This block carries a key vise toward a cutting wheel. Datum: its centre, midway between two 12 mm shafts that run along x at y = ±28; z is up.

It runs on four slit ball bushes, 21 × 30 mm, 410 N each, which must be squeezed to take out their play. Stops stand 94 mm apart and travel is 28; they touch at y = ±30, z = 15. A lead screw nut enters from +x on the centre line: barrel 12.7, flange 25.4 × 3.5, four M3 cap screws on a 19 mm circle, thrust 260 N. Nothing of it may stand proud.

The vise's post, 24 × 28 with 3.5 mm corners, stands with its underside at z = 18 on four M4 bolts at (±7.5, ±9.5). At the −x stop, a fixed sensor with a 13 mm nut reaches 14 mm inside the end face at z = 16, and needs metal 2 mm ahead. A cable clip's M4 screw is at (18.5, −37) on top.

The cut brings 93 N, down or along x, 111 mm above the shafts. Room: z −24 to 34. Yearly need: 150.

The stops settle the length: 94 − 28 = 66 mm. With a bush at each end of each bore, their centres are 36 mm apart, and the horizontal cut loads each by 93 × 111 / 36 / 2 = 143 N of its 410.

I mill the block from 6061-T6, 66 × 84 × 35 mm. Both bush bores go right through in one set-up, so they stay parallel. They are 21.05 mm, which leaves a film for retaining compound, and M4 set screws from below close each bush on its shaft. The width leaves 3.5 mm outside the bores.

The nut's recess is 7 deep, because flange and screw heads take 3.5 + 3. On top, a pocket 2 mm deep locates the post, so its bolts carry no side load. The sensor's slot runs 16 mm in from the end: 14 for the sensor and 2 for its gap. It is 17 wide and 12 deep to clear the nut's corners.

The model, in CadQuery:

```python
"""Carriage."""

import cadquery as cq


def span(size, middle=0):
    return middle - size / 2, middle + size / 2


PITCH = {3: 0.5, 4: 0.7, 5: 0.8, 6: 1, 8: 1.25}
LEAD_IN = 0.5
BOND = 0.1
DEPTH_Z = 122
BUSH_D = 21
BUSH_L = 30
END_T = 12
BUFFER_H = 3
BUSH_SEAT = BUSH_D + BOND / 2
SADDLE_SIZE = (124, 80, 30)
CARRIAGE_SIZE, CARRIAGE_TOP, DEPTH_SPREAD = (66, 84), 142, 56
SENSOR_NUT = 4
SENSOR_GAP = 2
SENSOR_ROOM = (17, 12)
SENSOR_REACH = END_T + BUFFER_H - SENSOR_GAP
SENSOR_SLOT = (-CARRIAGE_SIZE[0], SENSOR_REACH + SENSOR_NUT + SENSOR_GAP - BUFFER_H - CARRIAGE_SIZE[0] / 2), span(SENSOR_ROOM[0]), (CARRIAGE_TOP - DEPTH_Z - SENSOR_ROOM[1], CARRIAGE_TOP - DEPTH_Z), 3.2
NUT_FLANGE = 25.4
NUT_BARREL = 12.7
NUT_CIRCLE = 19
NUT_RECESS = 7
RISER_SIZE = (24, 28)
RISER_R = 3.5
REGISTER = 2
CLIP_D = 4
CLIP_HOLE = (28.5 - (CLIP_D / 2 + 8), -37)


def block(xs, ys, zs, radius=0):
    """A box between coordinates, its upright edges rounded."""
    box = cq.Workplane("XY", origin=(sum(xs) / 2, sum(ys) / 2, min(zs))).box(
        *(abs(b - a) for a, b in (xs, ys, zs)), centered=(True, True, False)
    )
    return box.edges("|Z").fillet(radius) if radius else box


def tap(places, d, depth):
    """A blind thread, its core hole three pitches deeper."""
    return places.cboreHole(d - PITCH[d], d, depth, depth + 3 * PITCH[d])


top = CARRIAGE_TOP - DEPTH_Z
carriage = block(span(CARRIAGE_SIZE[0]), span(CARRIAGE_SIZE[1]), (-SADDLE_SIZE[2] / 2, top))

# Two bores for the ball bushes and the seat of the lead screw's nut, which lies between them.
carriage = (
    carriage.faces(">X").workplane(origin=(0, 0, 0))
    .pushPoints([(-DEPTH_SPREAD / 2, 0), (DEPTH_SPREAD / 2, 0)])
    .hole(BUSH_SEAT)
    .faces("<X or >X").edges("%CIRCLE").chamfer(LEAD_IN)
    .faces("<Z").workplane(origin=(0, 0, 0))
    .rarray(CARRIAGE_SIZE[0] - BUSH_L, DEPTH_SPREAD, 2, 2)
    .hole(4, SADDLE_SIZE[2] / 2)
    .faces(">X").workplane(origin=(0, 0, 0))
    .cboreHole(NUT_BARREL + 0.3, NUT_FLANGE + 0.6, NUT_RECESS)
)
carriage = tap(
    carriage.faces(">X").workplane(offset=-NUT_RECESS, origin=(0, 0, 0)).polarArray(NUT_CIRCLE / 2, 45, 360, 4),
    3, 7.5,
)

carriage = carriage.cut(block(span(RISER_SIZE[0]), span(RISER_SIZE[1]), (top - REGISTER, top), RISER_R))
carriage = tap(
    carriage.faces(">Z").workplane(offset=-REGISTER, origin=(0, 0, 0)).rarray(2 * 7.5, 2 * 9.5, 2, 2),
    4, 9.5,
)
carriage = carriage.cut(block(*SENSOR_SLOT))
carriage = tap(carriage.faces(">Z").workplane(origin=(0, 0, 0)).pushPoints([CLIP_HOLE]), 4, 9)

result = carriage
```
